- Two of these cross-members run between a drone's left and right leg frames and carry its fogger. 120 a year.
- Each end enters a clamp of 22.05 mm bore, 21 mm deep. The clamps' floors are 469.5 mm apart.
- Three hangers of the same bore slide on from one end, and are clamped anywhere along the length.
- The fogger weighs 6 kg with petrol. A 3 g landing makes that 180 N, and one rail may take it all.
- Spreading legs also pull on the rail with up to 190 N.
- Hot fog, dust and wet grass.
- Replacement stock must be sold locally.

The hangers must slide and clamp anywhere, so the rail stays a plain round tube without holes or flats. It is sawn from 22 mm stock in aluminium 6061-T6 and anodised against the wet. Cut to 469.5 mm, it meets both clamp floors and spaces the leg frames by itself.

The wall is the real choice. The free span between the clamps is 427.5 mm. With the full 180 N in the middle of one rail, the moment is 180 x 427.5 / 4 = 19 N m. A 1 mm wall has a section modulus of 331 mm³, which gives 58 MPa. The 190 N pull adds under 3 MPa. That leaves a wide margin, so a heavier wall would only add weight.

The part in CadQuery (millimetres):

```python
"""Rail."""

import math
import cadquery as cq

TUBE_WALL = 1
GEAR_D = 22
TEE_D = 27
TEE_FLOOR = 13
SKID_X = 295
SPLAY = 17
RAIL_Z = 168
SKID_Z = TEE_D / 2
BRACE_S = (RAIL_Z - SKID_Z) / math.cos(math.radians(SPLAY))
BRACE_X = SKID_X - BRACE_S * math.sin(math.radians(SPLAY))
RAIL_L = 2 * (BRACE_X - TEE_FLOOR)


def make_ring(outside, inside, length):
    return cq.Workplane("XY").circle(outside / 2).circle(inside / 2).extrude(length)


d = GEAR_D
wall = TUBE_WALL
length = RAIL_L

result = make_ring(d, d - 2 * wall, length)
```
